This board carries the air supply and control of an inflatable holding surface and anchors it to an aircraft floor. Two a year; 5 kg at most; pull 16 N along X.

Datum: board centre, X toward the surface.
Floor bolts, 3/8 inch or M10: 508 square. Hinge knuckles start at X 300.5.
M4 countersunk screws from below: (77, 0/±75), (−67±75, 240±25), (−110±40, 113±25), (−243±24, 113), (−226±12, −135).
Screwed in from above:
M5, threads 5 long: (283, ±19/±107), (268, ±47.5/±78.5), (−144/−36, −204/−110).
M4: (−222, 164±8.5), (−189, 168).
M3: (−87±85, −2±42), (−99/−37, −2), (−257.3, −25.1), (−256, 23.1), (−205.3, −20/7.9), (−237±30, −72±22), (−233±20.5, −189±12.5), (164±19, 212), (68, 207.5), (84, 226.5), (−14, −90±13.5), (−46/49, −265±13.5); valves at y=±30/±60/±90: (164.5, y+8), (183.5, y−8).

Thread length settles the thickness. The M5 threads are 5 mm long, so a 5 mm plate takes all of them without nuts underneath, where the floor is. 6061-T6 holds tapped threads and keeps the board light.

I mill the outline and openings from plate, then drill, countersink and tap. The M4 heads sink about 2.4 mm into the underside, so the board lies flat.

At 600 × 610 mm the floor bolts sit 46 mm and 51 mm from the edges, which leaves room for washers. It ends just short of the hinge knuckles. The floor bolts' holes are 14 mm, which gives an M10 bolt 4 mm of play for an inexact floor grid.

A full plate would weigh 600 × 610 × 5 × 2.7e-6 = 4.9 kg, too close to the limit. Ten cut-outs between the screw holes, with 8 mm corners, bring it to about 4.3 kg. Nine plain 6 mm holes are spare.

The model, in CadQuery:

```python
"""Base board. Its edges are broken by hand, and drawn sharp"""

import cadquery as cq

BOARD_L, BOARD_W = 600, 610
BOARD_T = 5
FLOOR_PITCH, FLOOR_HOLE = 508, 14  # the aircraft's 20 inch floor grid, for 3/8 inch or M10 bolts with washers
SPARE_HOLE = 6
SPARE_HOLES = [(52, 42), (52, -46), (99, 42), (99, -46), *[(x, 205) for x in (97, 110, 123, 212, 228)]]
CUTOUTS = [(-67, 238, 128, 104), (-110, 113, 58, 88), (-135, -2, 56, 80), (-68, -2, 46, 80), (-19, -2, 20, 72), (-62, -157, 214, 68), (-243, 113, 30, 54),
           (-232, -1, 36, 44), (-237, -72, 46, 40), (164, 210, 24, 50)]
CUTOUT_R = 8
M4_CLEAR = 4.5
M4_SINK = 9.2
HINGE_X = 306.5
HINGE_Y = 63
LEAF_HOLES = [(23.5, -44), (38.5, -15.5), (38.5, 15.5), (23.5, 44)]
INNER_LEAF_HOLES = [(HINGE_X - x, s * HINGE_Y + y) for s in (1, -1) for x, y in LEAF_HOLES]
MANIFOLD_X = 77
MANIFOLD_FEET = (-75, 0, 75)
PORT_YS = (90, 60, 30, -30, -60, -90)
FEED_Y = PORT_YS[-1]
VALVE_X, DUMP_AT = 174, (76, 217)
VALVE_FEET = [(-9.5, 8), (9.5, -8)]
PUMP_AT = (26, -157)
PUMP_FEET = [(x, y) for x in (-170, -62) for y in (-47, 47)]
CLIP_SCREW = 13.5
CHECK_CLIP = -14
TRAP_Y = -265
TRAP_CLIPS = (-46, 49)
PUMP_SUPPLY = ((-67, 240), [(x, y) for x in (-75, 75) for y in (-25, 25)])
LOGIC_SUPPLY = ((-110, 113), [(x, y) for x in (-40, 40) for y in (-25, 25)])
STOP_AT = (-243, 113)
STOP_FEET = [(-24, 0), (24, 0)]
RELAY_BANK = ((-87, -2), [(x, y) for x in (-85, 85) for y in (-42, 42)] + [(-12, 0), (50, 0)])
CONTROLLER = ((-237, -1), [(-20.3, -24.1), (-19, 24.1), (31.7, -19), (31.7, 8.9)])  # Arduino Uno holes
INTERFACE = ((-237, -72), [(x, y) for x in (-30, 30) for y in (-22, 22)])
PUMP_RELAY = ((-233, -189), [(x, y) for x in (-20.5, 20.5) for y in (-12.5, 12.5)])
PCBS = (RELAY_BANK, CONTROLLER, INTERFACE, PUMP_RELAY)
FUSE_AT = (-226, -135)
FUSE_FEET = [(-12, 0), (12, 0)]
ADAPTOR_AT = (164, 210)
ADAPTOR_SCREWS = [(-19, 2), (19, 2)]
GRIP_AT = (-222, 164)
GRIP_SCREW = 8.5
EARTH_AT = (-189, 168)


def spread(at, points):
    return [(at[0] + x, at[1] + y) for x, y in points]


VALVE_SCREWS = [*[p for y in PORT_YS for p in spread((VALVE_X, y), VALVE_FEET)], *spread(DUMP_AT, [(-y, x) for x, y in VALVE_FEET])]
CLIP_SPOTS = [(CHECK_CLIP, FEED_Y), *[(x, TRAP_Y) for x in TRAP_CLIPS]]
UNDER_FEET = [spread((MANIFOLD_X, 0), [(0, y) for y in MANIFOLD_FEET]), spread(*PUMP_SUPPLY), spread(*LOGIC_SUPPLY),
              spread(STOP_AT, STOP_FEET), spread(FUSE_AT, FUSE_FEET)]
UNDER_SCREWS = [p for feet in UNDER_FEET for p in feet]  # countersunk in the underside
STANDOFFS = [p for at, holes in PCBS for p in spread(at, holes)]
FLOOR_HOLES = [(x * FLOOR_PITCH / 2, y * FLOOR_PITCH / 2) for x in (-1, 1) for y in (-1, 1)]
MOUNT_SPOTS = spread(PUMP_AT, PUMP_FEET)
CLIP_SCREWS = [(x, y + s * CLIP_SCREW) for x, y in CLIP_SPOTS for s in (1, -1)]
CORD_SCREWS = spread(GRIP_AT, [(0, GRIP_SCREW), (0, -GRIP_SCREW)])
TAPPED = {3: STANDOFFS + spread(ADAPTOR_AT, ADAPTOR_SCREWS) + VALVE_SCREWS + CLIP_SCREWS, 4: [*CORD_SCREWS, EARTH_AT], 5: INNER_LEAF_HOLES + MOUNT_SPOTS}


def rounded_plate(length, width, radius):
    return cq.Workplane("XY").box(length, width, BOARD_T, centered=(True, True, False)).edges("|Z").fillet(radius)


def board_blank():
    blank = (
        rounded_plate(BOARD_L, BOARD_W, 2)
        .faces(">Z").workplane(origin=(0, 0, 0))
        .pushPoints(FLOOR_HOLES).hole(FLOOR_HOLE)
        .pushPoints(SPARE_HOLES).hole(SPARE_HOLE)
    )
    for x, y, length, width in CUTOUTS:
        blank = blank.cut(rounded_plate(length, width, CUTOUT_R).translate((x, y, 0)))
    return blank


part = board_blank()
for d, spots in TAPPED.items():
    part = part.faces(">Z").workplane(origin=(0, 0, 0)).pushPoints(spots).hole(d)

# seen from below, y runs the other way
underside = cq.Workplane(cq.Plane(origin=(0, 0, 0), xDir=(1, 0, 0), normal=(0, 0, -1)))
part = part.copyWorkplane(underside).pushPoints([(x, -y) for x, y in UNDER_SCREWS]).cskHole(M4_CLEAR, M4_SINK, 90)

result = part
```
